This is the middle of a micro servo's case. It carries the motor and the feet of all gear shafts. x runs from the output end, z up from the base, y from the centre line.

- Bottom cap: meets it at z 4.4, outline 19.6 x 8.0 mm. A notch in its output end is 1.7 wide between lips 0.4 thick, then 2.3 wide to x 1.65.
- Gear cover: sits at z 11.7; hexagonal holes, 1.05 across flats and 2.4 deep, at x 1.05 and 18.55, y ±2.95.
- Motor: 6.0 across, x 15.75, inserted from below, face at z 11.3; its 1.9 mm pinion goes in with it and stands above the deck.
- Pins: 0.86 at x 8.05 and 0.61 at x 12.2, feet at z 9.4; the cover's sockets slip over their tops.
- Axle: 1.6 knurled shank at x 4.05, z 7.1 to 10.85, under a 2.3 x 0.4 flange.
- Lowest gear: 6.3 across at x 8.05, from z 11.36.
- Board: 11.3 x 6.8 x 0.4 from x 1.2, underside at z 4.2.
- Lead: three 0.7 cores leave the base at x 1.4 and need holding.
- Load: 24 N from the gears on a shaft.
- The maker's presses fill broad walls only from about 1 mm.
- 300,000 a year, dry use.

Everything here hangs from one deck, so I mould deck and walls together in ABS, parted at z 4.4. Walls and deck are 1.05 mm, which fills. Against the motor the walls thin to 0.9 mm at the sides and 0.75 mm at the end, but only in narrow strips. Between its bore and the hole of the 0.61 mm pin just 0.2 mm is left, which may not fill; that pin bears only about 2 N, and the rest of its hole still holds it. The sides thin to 0.4 mm in narrow bays to save mass.

The axle carries gear load on a free end, so its hole runs down a 3.6 mm boss to z 6.9, and a recess takes the flange. The pin holes are 0.01 mm under the pins and end at z 9.15, which leaves 0.25 mm for scatter in pin length. Moulded to ±0.03 mm, a hole may grip by 0.04 mm or be 0.02 mm loose; the cover's sockets then shut a loose pin in.

Six crush ribs, 5.91 mm across, grip the motor, and a 0.4 mm lip stops it at z 11.3. A plain moulded bore would have to hold a press fit all round.

Four 1.1 mm round pegs, 1.5 mm tall, press on the flats of the cover's holes. A tongue 1.15 mm thick reaches down to the base and pushes the lead against the cap. The board's rebate starts at x 1.1, but over the tongue's width at x 1.15, flush with the tongue. At 1.1 it would cut 0.05 mm into the end wall above the tongue, an undercut that the mould's core cannot leave cleanly; the board still clears the wall there by 0.05 mm.

The part in CadQuery (millimetres):

```python
"""Body."""

import math
import cadquery as cq

CASE_L, CASE_W = 19.6, 8.0  # at the cover's foot and at the joint of body and bottom cap
MID = CASE_L / 2
SEAM = 11.7  # rim of the body and foot of the cover
DECK = 11.3  # floor of the gears, flush with the motor's face
JOINT = 4.4  # of body and bottom cap
CORNER = 0.8
DRAFT = 0.5
LEAN = math.tan(math.radians(DRAFT))
WALL = 1.05  # on these machines ABS fills less only in narrow strips
RUN = 0.04
PLAY = 0.05
LOOSE = 0.1
PIN_GRIP = 0.01
KNURL_GRIP = 0.02
RIB_GRIP = 0.09
LEAD_IN = 0.1
CENTRES = 4.0
PIN_CENTRES = 4.15
MOTOR_CENTRES = 3.55
OUT_X = 4.05
PIN_A_X = OUT_X + CENTRES
PIN_B_X = PIN_A_X + PIN_CENTRES
MOTOR_X = PIN_B_X + MOTOR_CENTRES
POCKET_D = 6.5
POST = 1.4  # leg of the corner posts
PEG_D = 1.1
PEG_L = 1.5
BORE_D, SMALL_BORE_D = 0.9, 0.65  # of the gears; of the gear at x 12.2
PIN_FLOOR = 9.15  # the pins are pressed to height, and the room under them takes up the scatter of their length
PIN_A_D, PIN_B_D = BORE_D - RUN, SMALL_BORE_D - RUN
PIN_BOSS_D = 2.8
SHANK_D = 1.6
AXLE_BOSS_D = 3.6
AXLE_BOSS_Z = 6.9
FLANGE_D = 2.3
FLANGE_Z = 10.85
GATE_R, GATE_GROOVE_W, GATE_GROOVE_DEPTH = 1.7, 0.7, 0.35  # the gates on the back of the lowest gear run free in a groove of the deck
UNDER_DECK = DECK - WALL
INNER_R, INNER_CORNER = 0.3, 0.45
SKIN, BAY_W, BAY_PITCH, BAY_X, BAYS = 0.4, 1.1, 2.2, 2.05, 6  # thin bays in the sides, between ribs of the full wall
END_BAY_W, END_BAY_Y = 0.9, 1.8  # on both sides of the tongue
SEAT_Z, SEAT_WALL = 8.8, 0.7
RIB_D, RIBS = 0.4, 6
STOP_X, STOP_D = 14.2, 5.0  # the lip on which the motor stops
COVER_GATE_X, COVER_GATE_D, GATE_NOTCH_DEPTH = 18.9, 0.7, 0.5  # a notch in the rim takes the cover's gate, so that the cover seats
NOTCH_W = 2.3
TONGUE_T = 1.15
LIP_W, LIP_T = 0.3, 0.4  # the notch's lips keep the tongue from bending away
MOTOR_D = 6.0
MOTOR_ROOM_D = MOTOR_D + LOOSE
BOARD_X, BOARD_X0, BOARD_X1, BOARD_W, BOARD_T, BOARD_R = 0.6, 0.6, 11.9, 6.8, 0.4, 0.5
BOARD_Z, BOARD_ROOM = JOINT - BOARD_T / 2, 0.1  # room on each side
PEGS = [(MID + i * (CASE_L / 2 - WALL), j * (CASE_W / 2 - WALL)) for i in (-1, 1) for j in (-1, 1)]
PINS = [(PIN_A_X, PIN_A_D), (PIN_B_X, PIN_B_D)]


def level(z, x=0.0):
    return cq.Workplane("XY", origin=(x, 0, z))


def rounded(length, width, radius):
    return cq.Sketch().rect(length, width).vertices().fillet(radius)


def gear_chamber():
    """The room of the gears at the seam, between the corner posts."""
    return (
        level(DECK, MID)
        .rect(CASE_L - 2 * WALL, CASE_W - 2 * WALL)
        .extrude(SEAM - DECK)
        .edges("|Z")
        .chamfer(POST)
    )


def shell(end, inset=0.0):
    """The case's outline, drawn with its draft from the joint up to the height end."""
    outline = rounded(CASE_L - 2 * inset, CASE_W - 2 * inset, INNER_CORNER if inset else CORNER)
    return level(JOINT, MID).placeSketch(outline).extrude(end - JOINT, taper=DRAFT)


def bays(end):
    """The room of the thin bays in both sides, from the joint up to the height end."""
    return (
        level(JOINT, BAY_X)
        .pushPoints([(i * BAY_PITCH, 0) for i in range(BAYS)])
        .rect(BAY_W, CASE_W - 2 * SKIN)
        .extrude(end - JOINT, taper=DRAFT)
    )


def tongue_bar(start, step, end, width):
    """A bar of T section from the joint down to the base: narrow between the lips, and wide from step to end."""
    side = [(start, width / 2 - LIP_W), (step, width / 2 - LIP_W), (step, width / 2), (end, width / 2)]
    return (
        cq.Workplane(cq.Plane(origin=(0, 0, JOINT), xDir=(1, 0, 0), normal=(0, 0, -1)))
        .polyline([(x, -y) for x, y in side] + side[::-1])
        .close()
        .extrude(JOINT, taper=DRAFT)
    )


def board_rebate():
    outline = rounded(BOARD_X1 - BOARD_X0 + 2 * BOARD_ROOM, BOARD_W + 2 * BOARD_ROOM, BOARD_R)
    return level(BOARD_Z, BOARD_X + (BOARD_X0 + BOARD_X1) / 2).placeSketch(outline).extrude(BOARD_T + BOARD_ROOM)


outside, inside, rebate, chamber = shell(SEAM), shell(UNDER_DECK, WALL), board_rebate(), gear_chamber()
tongue, thin = tongue_bar(0, LIP_T + PLAY, TONGUE_T, NOTCH_W - LOOSE), bays(UNDER_DECK)

end_bays = (
    level(JOINT, SKIN + WALL / 2)
    .pushPoints([(0, -END_BAY_Y), (0, END_BAY_Y)])
    .rect(WALL, END_BAY_W)
    .extrude(UNDER_DECK - JOINT, taper=DRAFT)
)
# the motor's seat and the pins' bosses
seat = level(SEAT_Z, MOTOR_X - MOTOR_D / 2 - SEAT_WALL).box(
    CASE_L, CASE_W, UNDER_DECK - SEAT_Z, centered=(False, True, False)
)
bosses = (
    level(SEAT_Z)
    .pushPoints([(PIN_A_X, 0), (PIN_B_X, 0)])
    .circle(PIN_BOSS_D / 2)
    .extrude(UNDER_DECK - SEAT_Z)
)
axle_boss = cq.Solid.makeCone(
    AXLE_BOSS_D / 2,
    AXLE_BOSS_D / 2 + LEAN * (DECK - AXLE_BOSS_Z),
    DECK - AXLE_BOSS_Z,
    cq.Vector(OUT_X, 0, AXLE_BOSS_Z),
)
motor_room = cq.Solid.makeCone(
    MOTOR_ROOM_D / 2 + LEAN * (SEAT_Z - JOINT),
    MOTOR_ROOM_D / 2,
    SEAT_Z - JOINT,
    cq.Vector(MOTOR_X, 0, JOINT),
)
room = (
    inside.intersect(inside.translate((TONGUE_T - WALL, 0, 0)))  # the end wall is as thick as its tongue
    .faces(">Z")
    .edges()
    .fillet(INNER_R)
    .union(thin)
    .union(end_bays)
    .cut(seat.union(bosses))
    .cut(axle_boss)
    .union(motor_room)
)

# the end wall stays whole above the tongue, so that the core can leave
board_room = rebate.cut(level(JOINT, TONGUE_T).box(2 * BOARD_ROOM, NOTCH_W - LOOSE, 2 * BOARD_T))

# the deck lies under the rim
deck_room = (
    chamber.union(level(DECK, PIN_A_X).circle(POCKET_D / 2).extrude(SEAM - DECK))
    .cut(level(DECK, STOP_X).box(CASE_L, CASE_W, SEAM - DECK, centered=(False, True, False)))
    .union(level(DECK, MOTOR_X).circle(STOP_D / 2).extrude(SEAM - DECK))
)
gate_groove = (
    level(DECK - GATE_GROOVE_DEPTH, PIN_A_X)
    .circle(GATE_R + GATE_GROOVE_W / 2)
    .circle(GATE_R - GATE_GROOVE_W / 2)
    .extrude(GATE_GROOVE_DEPTH)
)
gate_notch = (
    level(SEAM - GATE_NOTCH_DEPTH, COVER_GATE_X - WALL)
    .slot2D(2 * WALL + COVER_GATE_D + LOOSE, COVER_GATE_D + LOOSE)
    .extrude(GATE_NOTCH_DEPTH)
)
# crush ribs with a pointed lead-in
rib = (
    cq.Workplane("XZ")
    .polyline([(0, 0), (LEAD_IN / 2, 0), (RIB_D / 2, RIB_D), (RIB_D / 2, DECK - SEAT_Z), (0, DECK - SEAT_Z)])
    .close()
    .revolve(360, (0, 0, 0), (0, 1, 0))
    .val()
)
ribs = (
    level(SEAT_Z, MOTOR_X)
    .polarArray((MOTOR_D - RIB_GRIP + RIB_D) / 2, 180 / RIBS, 360, RIBS)
    .eachpoint(lambda loc: rib.moved(loc), True)
)
pegs = level(SEAM).pushPoints(PEGS).circle(PEG_D / 2).extrude(PEG_L).faces(">Z").edges().chamfer(2 * LEAD_IN)

body = (
    outside.cut(room)
    .cut(board_room)
    .cut(deck_room)
    .cut(gate_groove)
    .cut(gate_notch)
    .cut(level(SEAT_Z, MOTOR_X).circle(MOTOR_ROOM_D / 2).extrude(DECK - SEAT_Z))
    .union(ribs)
)
body = (
    body.copyWorkplane(level(DECK))
    .pushPoints([(OUT_X, 0)])
    .hole(FLANGE_D + PLAY, DECK - FLANGE_Z)
    .copyWorkplane(level(FLANGE_Z))
    .pushPoints([(OUT_X, 0)])
    .cskHole(SHANK_D - KNURL_GRIP, SHANK_D + 2 * LEAD_IN, 90, FLANGE_Z - AXLE_BOSS_Z)
)
for x, d in PINS:
    body = (
        body.copyWorkplane(level(DECK))
        .pushPoints([(x, 0)])
        .cskHole(d - PIN_GRIP, d - PIN_GRIP + 2 * LEAD_IN, 90, DECK - PIN_FLOOR)
    )
body = body.union(pegs).union(tongue)
body = body.faces("<Z").edges(">X").chamfer(2 * LEAD_IN)  # rides onto the lead

result = body
```
